- Side wall of the well that a shuttle's battery pack drops into; one of the two also carries the pack's socket.
- Datum: the face toward the pack, at floor level and mid-length; x toward the pack, y along the wall.
- Pack: 368 mm long, its side 1 mm from this face. A nose on it reaches over the wall, its underside 99 mm above the floor.
- Floor: M4 threads at x = −26, y = ±160. Other equipment begins at x = −36.
- Socket behind the wall: 4.5 mm holes at y = −109 and −43, 79 mm above the floor.
- The pack, 16 kg, may lean on the top edge with 160 N when the cart is set down hard.
- 600 a year, usable on either side.

The wall has to stand by itself on the floor and give the socket a firm back. A simple angle does both: S235 sheet of 4 mm, laser cut and folded once, with its foot pointing away from the pack. The foot is 35 mm, which just fits the 36 mm available.

It stands 98 mm high, 1 mm under the pack's nose. It is 380 mm long, a little more than the pack. Leaning with 160 N at the top bends the foot of the wall by 15.7 N m, or 15 MPa over the full length, so strength isn't the issue. The 4 mm is there for the two M4 threads that hold the socket.

The foot's holes are 5.5 mm, which lets the wall shift by 0.75 mm either way to suit the pack before it is tightened. Both walls get the socket's threads, so there is one part to stock.

CAD program (FreeCAD, mm):

```python
"""Well wall."""

import math
import FreeCAD as App
import Part
from FreeCAD import Vector

BELLY_Z = 22
BELLY_T = 5
FLOOR_Z = BELLY_Z + BELLY_T
LOOSE_4 = 5.5
WELL_T = 4
WELL_H = 98
WELL_FOOT = 35
WELL_L = 380
WELL_SCREWS = [(-26, y) for y in (-160, 160)]  # from the wall's inner face
SOCKET_Y = -76
SOCKET_Z = 106
SOCKET_SCREW = 33


def bent_section(t, r):
    """The section of sheet t thick with a square bend of inner radius r."""
    y = -WELL_L / 2
    c = r + t  # the bend's centre is this far from both outer faces
    k = math.sqrt(0.5)
    inside = Part.Arc(Vector(-t, y, c), Vector(-c + r * k, y, c - r * k), Vector(-c, y, t))
    outside = Part.Arc(Vector(-c, y, 0), Vector(-c + c * k, y, c - c * k), Vector(0, y, c))
    edges = [
        Part.LineSegment(Vector(-WELL_FOOT, y, 0), Vector(-c, y, 0)).toShape(),
        outside.toShape(),
        Part.LineSegment(Vector(0, y, c), Vector(0, y, WELL_H)).toShape(),
        Part.LineSegment(Vector(0, y, WELL_H), Vector(-t, y, WELL_H)).toShape(),
        Part.LineSegment(Vector(-t, y, WELL_H), Vector(-t, y, c)).toShape(),
        inside.toShape(),
        Part.LineSegment(Vector(-c, y, t), Vector(-WELL_FOOT, y, t)).toShape(),
        Part.LineSegment(Vector(-WELL_FOOT, y, t), Vector(-WELL_FOOT, y, 0)).toShape(),
    ]
    return Part.Face(Part.Wire(edges))


WELL_TAPS = [(SOCKET_Y + k * SOCKET_SCREW, SOCKET_Z - FLOOR_Z) for k in (-1, 1)]


def make_well_wall():
    """An angle; x = 0 is the face toward the pack."""
    wall = bent_section(WELL_T, WELL_T).extrude(Vector(0, WELL_L, 0))
    holes = [Part.makeCylinder(LOOSE_4 / 2, WELL_T + 2, Vector(x, y, -1)) for x, y in WELL_SCREWS]
    holes += [
        Part.makeCylinder(4 / 2, WELL_T + 2, Vector(-WELL_T - 1, y, z), Vector(1, 0, 0))
        for y, z in WELL_TAPS
    ]
    return wall.cut(holes)


result = make_well_wall()
Part.show(result)
```
